Two small hose pumps hang from a level crossbar on a drone's landing stand, and this part carries them. The bar is a 14.3 mm tube with two level cross holes for M4 screws, 36 mm apart. Beyond the second hole, 50.7 mm from the first, begins a clamp 20 mm across that joins the bar to a leg. From the first hole, the pump shafts lie at (12, -50) and (69, -37) mm. Each pump's head, 56 mm across, goes on one side and its motor on the other; the motor has a 12 mm collar round its shaft and two M3 threads 22 mm apart, one above the other on the first pump and side by side on the second. Each pump weighs about 0.3 kg and reacts with up to 2 N m; hard landings reach five times gravity. Chemicals drip on it. 10,000 a year.

All the neighbours meet in one upright plane, so a flat plate is enough. It is stamped from 2.66 mm sheet of 5052-H32, which resists corrosion, and painted. Head and motor clamp the plate between them with the pump's own M3 screws, so the pumps need no further fixings. At 2 N m those screws see about 90 N each, and a hard landing adds some 30 N for both pumps together.

The plate reaches up behind the bar, where two M4 screws keep it from turning, and down round both shafts. Its outline follows these points with corners of 6 to 14 mm, and leaves out the corner above the second pump, where the plate would run into the leg's clamp; as drawn it clears the clamp by about 4 mm.

The die has two stations. The 12.2 mm holes for the motor collars also serve as pilots that place the strip for the second one, so holes and outline stay true to each other.

The part in build123d (millimetres):

```python
"""Pump bracket, drawn flat: x runs along the bar and y points up. The first of the bar's holes is at (100, 138)."""

from math import atan2, cos, radians, tan
from build123d import *

BAR_Z = 138
BRACKET_SCREWS = (100, 136)
BRACKET_T = 2.66
PUMPS, PUMP_TURNS = [(112, 88), (169, 101)], (-90, 0)
PUMP_SCREWS = [(-11, 0), (11, 0)]
Z = Vector(0, 0, 1)
CUT = Mode.SUBTRACT
SIDE = Plane.XZ  # a sketch in (x, z)


def bends(corners):
    """For each corner (x, y) or (x, y, radius), counterclockwise: the point, its radius, the ways in and out, and the angle turned."""
    corners = [(*c, 0)[:3] for c in corners]
    if sum(a[0] * b[1] - b[0] * a[1] for a, b in zip(corners, corners[1:] + corners[:1])) < 0:
        corners.reverse()
    points = [Vector(x, y) for x, y, _ in corners]
    for k, point in enumerate(points):
        before, after = (point - points[k - 1]).normalized(), (points[(k + 1) % len(points)] - point).normalized()
        yield point, corners[k][2], before, after, atan2(before.cross(after).Z, before.dot(after))


def arcs(corners):
    """Start, middle and end of the arc at each corner, and the angle that it turns."""
    return [(p - a * (r * tan(abs(turn) / 2)), p + (b - a).normalized() * (r / cos(turn / 2) - r) if r else p, p + b * (r * tan(abs(turn) / 2)), turn)
            for p, r, a, b, turn in bends(corners)]


def outline(corners, on=Plane.XY):
    rounds = arcs(corners)
    with BuildSketch(on) as sketch:
        with BuildLine():
            for (start, middle, end, _), following in zip(rounds, rounds[1:] + rounds[:1]):
                if (end - start).length > 1e-5:
                    ThreePointArc(start, middle, end)
                if (following[0] - end).length > 1e-5:
                    Line(end, following[0])
        make_face()
    return sketch.sketch


def pad(corners, z0, z1, draft=0, on=Plane.XY, edge=0):
    """An outline at z0, extruded to z1; it narrows by the draft, and its far edge is rounded."""
    with BuildPart() as part:
        extrude(outline(corners), abs(z1 - z0), taper=draft)
        if edge:
            fillet(part.faces().sort_by(Axis.Z)[-1].edges(), edge)
    return on.offset(z0).location * (part.part if z1 > z0 else part.part.mirror(Plane.XY))


def spun(profile, on=Plane.XY):
    """A profile (radius, height) revolved about the plane's normal."""
    with BuildPart() as part:
        revolve(outline(profile, SIDE), Axis.Z)
    return on.location * part.part


def peg(at, along, length, d, draft=0):
    """A round boss or core of diameter d at its root."""
    return spun([(0, 0), (d / 2, 0), (d / 2 - length * tan(radians(draft)), length), (0, length)], Plane(at, z_dir=along))


def flat_piece(corners, thickness, holes=(), openings=()):
    """A blank with round holes (x, y, diameter) and other openings."""
    with BuildPart() as part:
        add(pad(corners, 0, thickness))
        for tool in [*[peg((x, y, 0), Z, thickness, d) for x, y, d in holes], *[pad(o, 0, thickness) for o in openings]]:
            add(tool, mode=CUT)
    return part.part


BRACKET = ([(90, 146, 6), (90, 68, 14), (134, 68, 14), (190, 84, 12), (190, 120, 12), (146, 124, 6), (146, 146, 6)], BRACKET_T,
           [*[(x, BAR_Z, 4.5) for x in BRACKET_SCREWS], *[(x, z, 12.2) for x, z in PUMPS],
            *[(x + p.X, z + p.Y, 3.4) for (x, z), turn in zip(PUMPS, PUMP_TURNS) for p in (Vector(*screw).rotate(Axis.Z, turn) for screw in PUMP_SCREWS)]])

result = flat_piece(*BRACKET)
```
